- The fixed half of a drone arm's folding hinge. One part for all six arms: 120,000 a year.
- Datum: the centre of the mounting face; x along the arm, y toward the hinge pin, z along the pin.
- Mount: a 3.5 mm plastic wall with 9 mm holes at y = ±21, z = ±25, and a 44 mm hole in the middle. M5 screws go through into a metal anchor behind it.
- Pin: 8 mm, at x = 40, y = 37. The arm's lugs fill z = ±22.8 around it, with eyes of 12 mm radius.
- The spread arm's flat ring face, 54 mm across, meets this part at x = 40. An O-ring in that face, 44 × 1.5 mm, seals on this part. Folded, the arm stops at 108°.
- A 12 mm wide hook catches a 5 mm pin at x = 21, y = −35.
- A position switch, 5 mm across and 38 mm long, lies along x at y = −18.5.
- Power cables run through the middle and need a tie point.
- Lift: 183 N, 790 mm out, 16° off the pin's line on four arms; 490 mm out and square to the pin on the other two. Spray and dust.

Fork, stop, latch ears and cable duct in one piece, 120,000 times a year: this is a die casting, in A380, drawn along the arm.

- The core is a barrel, about 51 mm outside and 42 mm inside at its foot. 183 N × 784 mm on 7.3 cm³ gives about 20 MPa there. The cables run through it and are tied to a cast bar.
- Its end is the stop face. It is cut back by 0.12°, so the arm can go slightly past its latched place and the hook can drop behind its pin.
- The fork holds the pin outside the arm's lugs. A web between its cheeks stops the folded arm.
- As drawn, the fork's foot is too weak to last. The arm can only push on the barrel. The hook and one cheek of the fork share the pull, about 2.1 kN each, and only the 6 mm flange joins that cheek to the rest: 2.1 kN × 11 mm on 0.2 cm³ gives about 115 MPa, at a sharp corner. Before the part is made, two ribs must join the barrel to the web at z = ±16, 4 mm thick and up to x = 24. They bring this down to about 40 MPa.
- The inside corners are all drawn sharp. Before the die is cut, they need radii of at least 1 mm; beside the fork, the screw heads leave room for 1.4 mm. At the feet of the four bosses, the radius must lie in a groove in the flange's back, 2 mm wide and 1 mm deep; otherwise it rides on the edge of the wall's hole and holds the boss off the anchor. The model still lacks the two ribs, the radii and these grooves.
- Four bosses, 8.9 mm across and 3.5 mm long, locate the part in the wall and seat on the anchor, so the screws clamp metal only. Nothing seals the flange on the wall as drawn: a bead of neutral-cure silicone must go under its edge before the screws are tightened, or spray gets in behind it.
- The switch lies in a rib inside the barrel, out of harm's way.
- Both pin holes are reamed, each in line through its two ears.

CAD program (build123d, mm):

```python
"""Hinge base."""

import math
from build123d import *

Z = Vector(0, 0, 1)
BOTH = (1, -1)
CUT, KEEP = Mode.SUBTRACT, Mode.INTERSECT
DRAFT = 1
REAM_SHORT = 0.6
CLEAR = {3: 3.4, 4: 4.5, 5: 5.5, 6: 6.6}  # ISO 273, medium
FOLD = 108
FACE_X, PIN_Y, PIN_D, EYE_R = 40, 37, 8, 9
FLANGE_T, FLANGE_H, FLANGE_BOSS = 6, 66, 9
FLANGE_SCREWS = [(21 * a, 25 * b) for a in BOTH for b in BOTH]
FORK_OUT = 29.9
FORK_IN = 23
WEB_Y = 49
WEB_X = FACE_X - (EYE_R - 0.25 - (WEB_Y - PIN_Y) * math.cos(math.radians(FOLD))) / math.sin(math.radians(FOLD))
LATCH_Y = -35
CATCH_X = 21
LATCH_T = 12
LATCH_PIN = 5
OVERTRAVEL = 0.12  # degrees that the latched arm gives against its O-ring until the stop faces meet, so that the hook passes its pin
SENSOR_Y = -18.5
LOOM_TIE_X = 10
FRAME_WALL = 3.5


def outline(points, r=0):
    """A polygon with its corners rounded; a point's third number is a radius of its own."""
    flat = [Vector(p[0], p[1]) for p in points]
    turn = sum(a.cross(b).Z for a, b in zip(flat, flat[1:] + flat[:1]))
    face = Face(Wire.make_polygon(flat if turn > 0 else flat[::-1]))
    for p, corner in zip(points, flat):
        if radius := p[2] if len(p) > 2 else r:
            face = face.fillet_2d(radius, [face.vertices().sort_by_distance(corner)[0]])
    return face


def span(x0, x1, y0, y1, r=0):
    return outline([(x0, y0), (x1, y0), (x1, y1), (x0, y1)], r)


def disc(d, at=(0, 0)):
    return Face(Wire.make_circle(d / 2, Plane((*at, 0))))


def merged(first, *others):
    return (first + others).faces()[0]


def pad(sketch, z0, z1, slope=0, on=Plane.XY, mode=Mode.ADD):
    """Extrudes a sketch from z0 to z1 over a plane, narrowing by slope degrees of draft."""
    start = Plane(on.origin + on.z_dir * z0, on.x_dir, on.z_dir * math.copysign(1, z1 - z0))
    with BuildPart(mode=Mode.PRIVATE) as feature:
        extrude(on.offset(z0) * sketch, abs(z1 - z0), start.z_dir)
        if slope:
            draft([f for f in feature.faces() if abs(f.normal_at().dot(on.z_dir)) < 0.01], start, slope)
    add(feature.part, mode=mode)


def spin(profile, at=(0, 0, 0), along=Z, mode=Mode.ADD):
    """Revolves a profile of (radius, height) about an axis."""
    frame = Plane(at, z_dir=along)
    revolve(frame.location * (Plane.XZ * outline(profile)), Axis(at, along), mode=mode)


def peg(d, z0, z1, at=(0, 0), slope=0, on=Plane.XY, mode=Mode.ADD):
    """A round boss or hole, d across at z0."""
    tip = d / 2 - abs(z1 - z0) * math.tan(math.radians(slope))
    spin([(0, z0), (d / 2, z0), (tip, z1), (0, z1)], on.from_local_coords(at), on.z_dir, mode)


def hole(at, along, d, depth, **more):
    """A machined hole. more: tap and tap_depth, ream, countersink, or angle=180 for a flat bottom."""
    return dict(at=tuple(Vector(at)), along=tuple(Vector(along)), d=d, depth=depth, **more)


def reamed(at, along, d, depth):
    return hole(at, along, round(d - 0.2, 1), depth, ream=d)


def spot_face(at, out, d):
    return hole(Vector(at) + Vector(out) * 3, -Vector(out), d, 3, angle=180)


def drill(holes):
    for h in holes:
        r, deep = h["d"] / 2, h["depth"]
        wide, until = h.get("tap", h.get("ream", 0)) / 2, h.get("tap_depth", deep - REAM_SHORT)
        mouth = [(wide, -1), (wide, until), (r, until)] if wide else [(r, -1)]
        if sunk := h.get("countersink", 0) / 2:
            mouth = [(sunk + 1, -1), (r, sunk - r)]
        spin([(0, -1), *mouth, (r, deep), (0, deep)], h["at"], h["along"], CUT)


def latch_ears(x0, x1):
    for s in BOTH:
        pad(span(LATCH_Y - 6.5, -18, s * (LATCH_T / 2 + 0.2), s * (LATCH_T / 2 + 5.4)), x0, x1, DRAFT, Plane.YZ)


BASE_HOLES = [*(spot_face((FACE_X, PIN_Y, s * FORK_OUT), Z * s, 20) for s in BOTH),
              reamed((FACE_X, PIN_Y, FORK_OUT), -Z, PIN_D, 2 * FORK_OUT + 2), reamed((CATCH_X, LATCH_Y, LATCH_T), -Z, LATCH_PIN, 2 * LATCH_T + 2)]
raw = False

with BuildPart() as base:
    pad(span(20, 54, -31.2, 31.2), 0, 52, DRAFT, Plane.YZ)  # the fork
    side = outline([(0, 26.5), (FACE_X, PIN_Y - EYE_R), (FACE_X, PIN_Y + EYE_R), (WEB_X, WEB_Y + 1), (0, WEB_Y + 1.6)])
    pad(merged(side, disc(2 * EYE_R, (FACE_X, PIN_Y))), -40, 40, mode=KEEP)
    pad(span(10, 60, -FORK_IN - 0.25, FORK_IN + 0.25), 52, -1, DRAFT, Plane.YZ, CUT)
    pad(span(WEB_Y - 4, WEB_Y + 0.5, -26, 26), 0, WEB_X, DRAFT, Plane.YZ)  # the web, which stops the folded arm
    pad(outline([(-43, -FLANGE_H / 2, 14), (52, -FLANGE_H / 2, 3), (52, FLANGE_H / 2, 3), (-43, FLANGE_H / 2, 14)]), 0, FLANGE_T, 2, Plane.YZ)
    peg(51.4, 0, FACE_X, slope=DRAFT, on=Plane.YZ)
    latch_ears(1, CATCH_X + 6.5)
    peg(43.6, FACE_X, 0, slope=1.5, on=Plane.YZ, mode=CUT)
    peg(10.4, 0, FACE_X, (SENSOR_Y, 0), DRAFT, Plane.YZ)  # the arm switch lies in this rib
    peg(6.2, FACE_X, 0, (SENSOR_Y, 0), 0.8, Plane.YZ, CUT)
    pad(Pos(FACE_X, PIN_Y) * Rot(0, 0, -OVERTRAVEL) * span(0, 1, -2 * PIN_Y, -EYE_R - 2), -FORK_OUT, FORK_OUT, mode=CUT)  # the stop face
    pad(span(-10.4, -7.4, -22, 22), 0, LOOM_TIE_X + 3, 2, Plane.YZ)  # the loom is tied to this bar
    for at in FLANGE_SCREWS:  # bosses locate it in the plastic wall, and seat on the anchor
        peg(FLANGE_BOSS - 0.1, 0, -FRAME_WALL, at, DRAFT, Plane.YZ)
        peg(CLEAR[5] + 0.5, FLANGE_T, -FRAME_WALL, at, 2, Plane.YZ, CUT)
    if not raw:
        drill(BASE_HOLES)

result = base.part
```
